A touchscreen sits in a window of a robot's plastic shell. Its glass lies outside on a foam gasket; something behind must pull it tight, along the upper and the lower edge.

Datum: the screen's flat back, at its middle.
- M3 threads, 6.5 mm deep, at ±60 mm across and ±80 mm up and down.
- The screen's body is 234 mm wide and 174 high.
- The shell's inner face lies 4.5 mm in front of the screen's back, and the window's edge there reaches up to 89 mm from the middle.
- The squeezed gasket pushes back with about 150 N in all.
- The screen's plug stands on its back at 30 mm across and 50 mm down; keep 20 mm clear round its middle.
- A dealer must be able to change the screen.
- 400 a year.

What pulls the glass in must hook behind the shell and be screwed to the screen. A short length of aluminium angle does both: 20 x 10 x 1.5 mm stock, its legs milled down to 16 and 6 mm, sawn to 150 mm and drilled twice.

The wide leg, 16 mm, lies on the screen's back with two 3.4 mm holes, 120 mm apart and 11 mm from the heel. The heel then stands 91 mm from the screen's middle, so the short leg comes down on the shell just outside the window. That leg is 6 mm overall: 1.5 of thickness and the 4.5 mm step between screen and shell. It bears on the shell from the start, and the screws draw the screen in until the wide leg lies flat on its back: there the gasket has its set squeeze.

Each clamp takes 75 N, about 10 mm from its screws. Only the metal near the two screws carries this: about 20 mm at each, less the hole, has a section modulus of 2 x 16.6 x 1.5² / 6 = 12.4 mm³ and sees 750 / 12.4 = 60 MPa. The angle, 6063-T6, yields at 170 MPa or more. Two screws free each clamp, and the screen lifts out forward.

The model, in build123d:

```python
"""Screen clamp, as it lies along the screen's lower edge.

The origin is on its heel, 91 mm below the screen's middle and 1.5 mm behind its back; y points up and z toward the glass.
"""

from build123d import *

SHELL_WALL = 3
SCREEN_BODY = (234, 174, 8.9)
GASKET_FITTED = 1.4
SCREEN_CLAMP = (150, 16, 1.5)
SCREEN_SCREW = (60, 80)
CLEAR = {3: 3.4, 4: 4.5, 5: 5.5, 6: 6.6, 8: 9}
SIDES = (1, -1)
SCREEN_BACK = SCREEN_BODY[2] - GASKET_FITTED
CLAMP_TOE = SCREEN_BACK - SHELL_WALL + SCREEN_CLAMP[2]
CLAMP_HEEL_Y = SCREEN_BODY[1] / 2 + 4


def angle_bar(length, legs, thickness):
    """An angle along x, its heel on the axis and its legs toward +y and +z."""
    with BuildPart() as bar:
        with BuildSketch(Plane.YZ):
            Rectangle(legs[0], thickness, align=Align.MIN)
            Rectangle(thickness, legs[1], align=Align.MIN)
        extrude(amount=length / 2, both=True)
    return bar.part


length, leg, thickness = SCREEN_CLAMP
with BuildPart() as clamp:
    add(angle_bar(length, (leg, CLAMP_TOE), thickness))
    with Locations(*[(side * SCREEN_SCREW[0], CLAMP_HEEL_Y - SCREEN_SCREW[1]) for side in SIDES]):
        Cylinder(CLEAR[3] / 2, 10, mode=Mode.SUBTRACT)

result = clamp.part
```
